Driving the waist of a robot arm, this pinion sits on a servo motor's shaft and turns a gear of 125 teeth, module 1.25, whose axis is 100 away; it sees 43 N m at the motor's peak and about 3,000 rpm, in grease. Down from the motor's flange face, the shaft is Ø22 and 55 long with a 6 mm key from 9 to 37 and an M6 thread in its end, a 50 x 65 x 8 lip seal lies from 6 to 14, a needle bearing for a Ø50 journal without an inner ring from 42 to 66, the gear's teeth from 87 to 103 and the room's floor at 108. Motor and pinion must come out together through bearing and seal, and 300 are needed a year.

The centre distance settles the teeth: 2 × 100 / 1.25 − 125 = 35. The tooth force is 43 / 0.0219 = 2.0 kN, and the needle bearing takes it close to the teeth instead of the motor's shaft.

Needles and seal lip run straight on the steel, so the pinion is 16MnCr5, case hardened. The Ø50 hub and the Ø22 socket are ground in one holding. The teeth measure 46.25 over their tips and pass through the Ø50 bearing when the motor is lifted out.

Since the hub is larger than the teeth, a neck of Ø36, 16 long, gives the hob room to run out. The teeth are 20 wide, 2 past the gear at each end.

An M6 screw from the toothed end draws the pinion onto the shaft, its head sunk in an 11 mm socket. The keyway ends in a 3 mm groove, where the slotting tool's chip breaks off.

CAD program (FreeCAD, mm):

```python
"""J1 pinion. z = 0 is its toothed end and z points up to the motor, whose flange face lies at z = 105."""

import math

import FreeCAD as App
import Part
from FreeCAD import Vector

UP = Vector(0, 0, 1)


def polar(r, angle, z=0):
    return Vector(r * math.cos(math.radians(angle)), r * math.sin(math.radians(angle)), z)


M1_SHAFT = 22  # diameter
MODULE, TEETH, START, END = 1.25, 35, 0, 20
TIP = MODULE * (TEETH + 2)
PINION_BEARING = (50, 58, 24)

# Outside and bore from z = 0: (diameter, to) for each step. Every outside corner is chamfered.
OUTSIDE = ((TIP, END), (36, 36), (PINION_BEARING[0], 99))
INSIDE = ((11, 8), (6.6, 50), (M1_SHAFT, 99))
CHAMFER = 0.6

# DIN 6885, toward +x: width, reach, start, end
J1_PINION_KEYWAY = (6, 13.8, 67, 99)
RUN_OUT = 3  # each blind keyway ends in a groove so wide, where the slotting tool's chip breaks off
J1_PINION_GROOVE = (29, J1_PINION_KEYWAY[2] - RUN_OUT, J1_PINION_KEYWAY[2])  # diameter, from, to
BACKLASH = 0.06


def contour(steps, way):
    """(diameter, z) corners of the outside (way = 1) or the bore (way = -1)."""
    c, points, start = CHAMFER, [], 0
    for k, (d, end) in enumerate(steps):
        first = k == 0 or way * (d - steps[k - 1][0]) > 0
        last = (k == len(steps) - 1 or way * (d - steps[k + 1][0]) > 0) and d > 8  # a screw hole ends sharp in a socket's floor
        points += [(d - 2 * way * c, start), (d, start + c)] if first else [(d, start)]
        points += [(d, end - c), (d - 2 * way * c, end)] if last else [(d, end)]
        start = end
    return points


def revolved(profile):
    """A solid of revolution about z from (diameter, z) corners, closed along the axis."""
    corners = [(0, profile[0][1])] + profile + [(0, profile[-1][1])]
    points = [Vector(d / 2, 0, z) for d, z in corners]
    face = Part.Face(Part.makePolygon(points + points[:1]))
    return face.revolve(Vector(0, 0, 0), UP, 360)


def turn():
    # half a turn puts the outside's seam in a tooth gap; the bore's seam lies in the keyway
    outside = revolved(contour(OUTSIDE, 1)).rotated(Vector(0, 0, 0), UP, 180)
    return outside.cut(revolved(contour(INSIDE, -1)))


def broach(body, keyway):
    width, reach, start, end = keyway
    return body.cut(Part.makeBox(reach, width, end - start, Vector(0, -width / 2, start)))


def hob(body):
    """Involute gaps, 20 degrees, with a tooth on +x."""
    m, pitch = MODULE, MODULE * TEETH / 2
    base, root = pitch * math.cos(math.radians(20)), pitch - 1.25 * m

    def unwound(r):
        a = math.acos(min(base / r, 1))
        return math.degrees(math.tan(a) - a)

    def half_gap(r):
        return math.degrees((math.pi * m / 4 + BACKLASH / 2) / pitch) + unwound(r) - unwound(pitch)

    flank = [polar(r, half_gap(r), START) for r in (root + 0.3 * m, pitch - 0.4 * m, pitch + 0.3 * m, pitch + 1.2 * m)]
    foot = Vector(root, flank[0].y - 0.25 * m, START)

    def opposite(p):
        return Vector(p.x, -p.y, p.z)

    curve = Part.BSplineCurve()
    curve.interpolate(flank)
    side = curve.toShape()
    top = Part.LineSegment(flank[-1], opposite(flank[-1])).toShape()
    other_side = side.mirror(Vector(0, 0, 0), Vector(0, 1, 0))
    bottom = Part.makePolygon([opposite(flank[0]), opposite(foot), foot, flank[0]])
    outline = Part.Wire([side, top, other_side] + bottom.Edges)
    gap = Part.Face(outline).extrude(UP * (END - START))
    return body.cut([gap.rotated(Vector(0, 0, 0), UP, (k + 0.5) * 360 / TEETH) for k in range(TEETH)])


pinion = turn()
diameter, groove_start, groove_end = J1_PINION_GROOVE
pinion = pinion.cut(Part.makeCylinder(diameter / 2, groove_end - groove_start, Vector(0, 0, groove_start)))
pinion = broach(pinion, J1_PINION_KEYWAY)
pinion = hob(pinion)

result = pinion
Part.show(result)
```
